Two of these, side by side, form the link that makes a log grab's jaws move together. Datum: the first pin, with x toward the second pin and y up.

- Pins: 40 mm, at x = 0 and 474.4 mm. Each turns in a bronze bush, 40 x 48 x 20 mm, that needs grease from outside.
- Pull between the pins: up to 50 kN in each plate.
- With the jaws open, a 60 mm tube stands across the plate, its axis at x = 383, y = 44 mm. It must not touch.
- With the jaws closed, another 60 mm tube stands across the plate, its axis at x = 95, y = -54 mm. It must not touch either.
- Logs lie below: keep above y = -60 mm.
- A cross plate, 50 mm wide, is welded between the pair at x = 212, y = -39 mm.
- Both plates' bores must line up after welding.
- 300 a year, in mud and bark.

A straight bar would run into the upper tube, so the plate dips under it. The dip has a 90 mm radius and leaves about 6 mm of air. The neck that remains is 46 mm deep and lies about 16 mm below the line of pull, so it is bent as well as stretched: 54 + 114 = 168 MPa at its upper edge. That settles the thickness at 20 mm in S355.

The same 20 mm suits the bushes, which press straight into 48 mm bores without separate hubs. The eyes have a 42 mm radius and see 50 kN / (36 x 20 mm) = 69 MPa. Nearer the first pin, the plate humps upward over the lower tube, with nearly 6 mm of air; the belly stays above the log limit.

Outline and rough eyes are laser-cut. The bores are core-drilled and honed in line once the pair is welded. A 5 mm drilling from each eye's lower rim, tapped M6 for a nipple, brings grease to the bush.

The part in CadQuery (millimetres):

```python
"""Guide plate."""

from math import cos, dist, radians, sin
import cadquery as cq

NIPPLE = 6
GREASE_D = 5
NIPPLE_THREAD_L = 10
LEVER = (-347, -615)
CRANK = (127, -595)  # both pins as they lie on the closed grab; only the distance between them counts here
BUSH_D = 48
GUIDE_T = 20
GUIDE_EYE_R = 42
GUIDE_NIPPLE_ANGLES = (225, 315)
GUIDE_L = dist(LEVER, CRANK)
GUIDE_TOP = [(118, 80, 190), (385, 0, 90)]  # from the lever pin toward the crank
GUIDE_BOTTOM = [(405, -37, 150), (205, -54, 250), (105, -12, 100)]  # stays above the logs, and arches over the lower tube near the first pin


def polar(start, length, angle):
    return start[0] + length * cos(radians(angle)), start[1] + length * sin(radians(angle))


def outline(*corners):
    """A polygon whose corners are rounded where they carry a radius."""
    points = [c[:2] for c in corners]
    sketch = cq.Sketch().polygon([*points, points[0]])
    for u, v, *radius in corners:
        if radius:
            sketch = sketch.vertices(cq.NearestToPointSelector((u, v, 0))).fillet(radius[0]).reset()
    return sketch


def rim_seat(centre, radius, angle):
    """A nipple's place on the rim of an eye, in the middle of the plate."""
    return cq.Plane((*polar(centre, radius, angle), 0), (0, 0, 1), (*polar((0, 0), 1, angle), 0))


def drill_grease_way(seat, depth):
    way = cq.Workplane(seat).circle(GREASE_D / 2).extrude(-depth)
    return way.union(cq.Workplane(seat).circle(NIPPLE / 2).extrude(-NIPPLE_THREAD_L))


GUIDE_PINS = (0, 0), (GUIDE_L, 0)
GUIDE_NIPPLES = [rim_seat(pin, GUIDE_EYE_R, angle) for pin, angle in zip(GUIDE_PINS, GUIDE_NIPPLE_ANGLES)]


def guide_plate_blank(bore):
    lever, crank = GUIDE_PINS
    web = outline(polar(lever, GUIDE_EYE_R, 108), *GUIDE_TOP, polar(crank, GUIDE_EYE_R, 112), crank, polar(crank, GUIDE_EYE_R, 254),
                  *GUIDE_BOTTOM, polar(lever, GUIDE_EYE_R, 288))
    eyes = cq.Workplane("XY").pushPoints(GUIDE_PINS).circle(GUIDE_EYE_R).extrude(GUIDE_T / 2, both=True)
    bores = cq.Workplane("XY").pushPoints(GUIDE_PINS).circle(bore / 2).extrude(GUIDE_T, both=True)
    return cq.Workplane("XY").placeSketch(web).extrude(GUIDE_T / 2, both=True).union(eyes).cut(bores)


plate = guide_plate_blank(BUSH_D)
for seat in GUIDE_NIPPLES:
    plate = plate.cut(drill_grease_way(seat, GUIDE_EYE_R))

result = plate
```
